The lifting mast of a wall-sanding robot stands on this base, which ties it to a steel deck.

Datum: top face, at the middle of the mast's back; x forward, y sideways.

- The mast stands on x 0 to 84, y ±95. A 10 mm post behind it (210 mm wide) and 8 mm cheeks, outer faces at y ±105, rise from the base.
- Deck: M10 threads at x 8, 80, 152, y ±121; 8 mm dowels at x 44, y ±121.
- A motor hangs 19 mm above the top face, over x 6 to 66, y −42 to 30. It must drop 30 mm for removal.
- A second mast, x 88 to 172, y ±95, stops 1 mm above the top face and sinks further as its buffers give.
- Room: x −12 to 197, y from −141.
- Overturning moment: 760 N m forward, 650 N m sideways.
- 120 a year.

Two things must pass down through this base, so it becomes a frame rather than a full plate. It is laser-cut from S235, 180 × 270 × 15 mm, and welded to post and cheeks.

The motor's well spans x 3 to 70 and y ±46. With it the motor can drop 19 + 15 = 34 mm; on a solid plate it would have only 19 of the 30 it needs. An open notch from x = 85, 194 mm wide, lets the second mast sink with 2 mm at each side.

Welding pulls the plate out of true. The sole is therefore faced square to the post afterwards, and only then are the holes made. One dowel sits in a round hole, the other in a slot 11 mm long, so small errors in their spacing don't jam the base.

Tipped about its front edge, the rear two M10 screws carry about 760 / (2 × (0.162 + 0.090² / 0.162)) = 1.8 kN each.

The part in FreeCAD (millimetres):

```python
"""Mast foot. z = 0 is its sole, 15 mm under the datum on the top face; x and y are the datum's."""

import FreeCAD as App
import Part
from FreeCAD import Vector

CLEAR = {3: 3.4, 4: 4.5, 5: 5.5, 6: 6.6, 8: 9, 10: 11}
DOWEL = dict(d=8, length=16, tight=7.98, slip=8.02, sunk=10, room=8, slot=11)  # ISO 2338; its two reamed holes, their depths, and a slot's length


def span(length, middle=0):
    return (middle - length / 2, middle + length / 2)


def grid(xs, ys):
    return [(x, y) for x in xs for y in ys]


MAST_D = 84
MAST_FOOT, MAST_FOOT_T, MAST_POST, CHEEK_T = (180, 270), 15, (210, 250, 10), 8
MAST_FOOT_BOLTS = grid((8, 80, 152), span(242))
MOTOR_WELL = ((3, 70), span(92))  # the motor drops into it to leave its coupling
MAST_FOOT_DOWELS = grid((44,), span(242))  # the foot takes one in a hole and one in a slot


def block(xs, ys, zs, radius):
    box = Part.makeBox(xs[1] - xs[0], ys[1] - ys[0], zs[1] - zs[0], Vector(xs[0], ys[0], zs[0]))
    return box.makeFillet(radius, [e for e in box.Edges if e.BoundBox.ZLength > 1])


def bore(d, z0, z1, points):
    return [Part.makeCylinder(d / 2, z1 - z0, Vector(x, y, z0)) for x, y in points]


def slot(width, length, z0, z1, middle=(0, 0)):
    """Round ends, along y."""
    x, y = middle
    r = width / 2
    y0, y1 = span(length - width, y)
    wire = Part.Wire([
        Part.LineSegment(Vector(x + r, y0, z0), Vector(x + r, y1, z0)).toShape(),
        Part.Arc(Vector(x + r, y1, z0), Vector(x, y1 + r, z0), Vector(x - r, y1, z0)).toShape(),
        Part.LineSegment(Vector(x - r, y1, z0), Vector(x - r, y0, z0)).toShape(),
        Part.Arc(Vector(x - r, y0, z0), Vector(x, y0 - r, z0), Vector(x + r, y0, z0)).toShape(),
    ])
    return Part.Face(wire).extrude(Vector(0, 0, z1 - z0))


def mast_foot_blank(stock=0):
    """With so much stock under its sole."""
    zs = (-stock, MAST_FOOT_T)
    foot = block((-MAST_POST[2], MAST_FOOT[0] - MAST_POST[2]), span(MAST_FOOT[1]), zs, 5)
    foot = foot.cut(block(*MOTOR_WELL, zs, 5))
    return foot.cut(block((MAST_D + 1, MAST_FOOT[0]), span(MAST_POST[0] - 2 * CHEEK_T), zs, 3))  # the moving mast sinks in here as its buffers give


def make_mast_foot():
    holes = bore(CLEAR[10], 0, MAST_FOOT_T, MAST_FOOT_BOLTS)
    holes += bore(DOWEL["slip"], 0, MAST_FOOT_T, MAST_FOOT_DOWELS[:1])
    holes.append(slot(DOWEL["slip"], DOWEL["slot"], 0, MAST_FOOT_T, MAST_FOOT_DOWELS[1]))
    return mast_foot_blank().cut(holes).removeSplitter()


result = make_mast_foot()
Part.show(result)
```
